At each corner of a workshop cart a post hangs from a sill and holds the edges of two removable cover panels that meet at a right angle. The sill's underside is 510 above the floor and the panels' lower edges are at 110. Both panels lie flat against the post's outer faces. Each is held by two M8 screws, 61 from the corner where those faces meet, at heights 488 and 140. A guard covers the first 45 mm from the corner, and the panels begin just beyond it. A boot may push with 500 N at the bottom. The backs of the screws are hard to reach once the cart is built. Quantity: 240 a year.

Two panels at a right angle want two flat faces at a right angle, which an equal angle section gives as bought. I saw S235 angle 80 x 80 x 8 to 400 mm, from the sill down to the panels' lower edge.

The 80 mm leg leaves a 35 mm land beyond the guard, with the screw near its middle and 15 mm of metal past its thread.

Since a spanner can't easily reach behind, the screws go into threads in the post. The 8 mm wall gives M8 a full diameter of thread, six turns, and saves four nuts per post. Strength would allow less: 500 N at 400 mm is 200 N m, and on a section modulus of about 12,600 mm³ that is 16 MPa. The four holes are drilled and tapped from outside.

The model, in build123d:

```python
"""Corner post."""

from build123d import *

X, Y, Z = Vector(1, 0, 0), Vector(0, 1, 0), Vector(0, 0, 1)
deck_t = 10
deck_z = 650
channel_h = 120
under_z = deck_z - deck_t
band_z = under_z - channel_h
skirt_z = 110
post_w, post_t, post_hole = 80, 8, 61
sill_t = 10
post_top = band_z - sill_t
corner_zs = (488, 140)


def at(origin, x_dir=X, z_dir=Z):
    return Location(Plane(origin, x_dir, z_dir))


def outline(points, plane=Plane.XY):
    """A sketch through corners (x, y) or (x, y, radius)."""
    with BuildSketch(plane) as sketch:
        with BuildLine():
            Polyline(*[p[:2] for p in points], close=True)
        make_face()
        for x, y, radius in (p for p in points if len(p) == 3):
            fillet(sketch.vertices().sort_by_distance((x, y, 0))[0], radius)
    return sketch.sketch


def angle_section(w, t):
    return outline([(0, 0), (w, 0), (w, t), (t, t), (t, w), (0, w)])


post_taps = [(p, way) for z in corner_zs for p, way in (((post_hole, 0, z), Y), ((0, post_hole, z), X))]

with BuildPart() as post:
    extrude(Pos(0, 0, skirt_z) * angle_section(post_w, post_t), post_top - skirt_z, dir=Z)
    with Locations(*[at(p, Z, -way) for p, way in post_taps]):
        Hole(4, post_t)

result = post.part
```
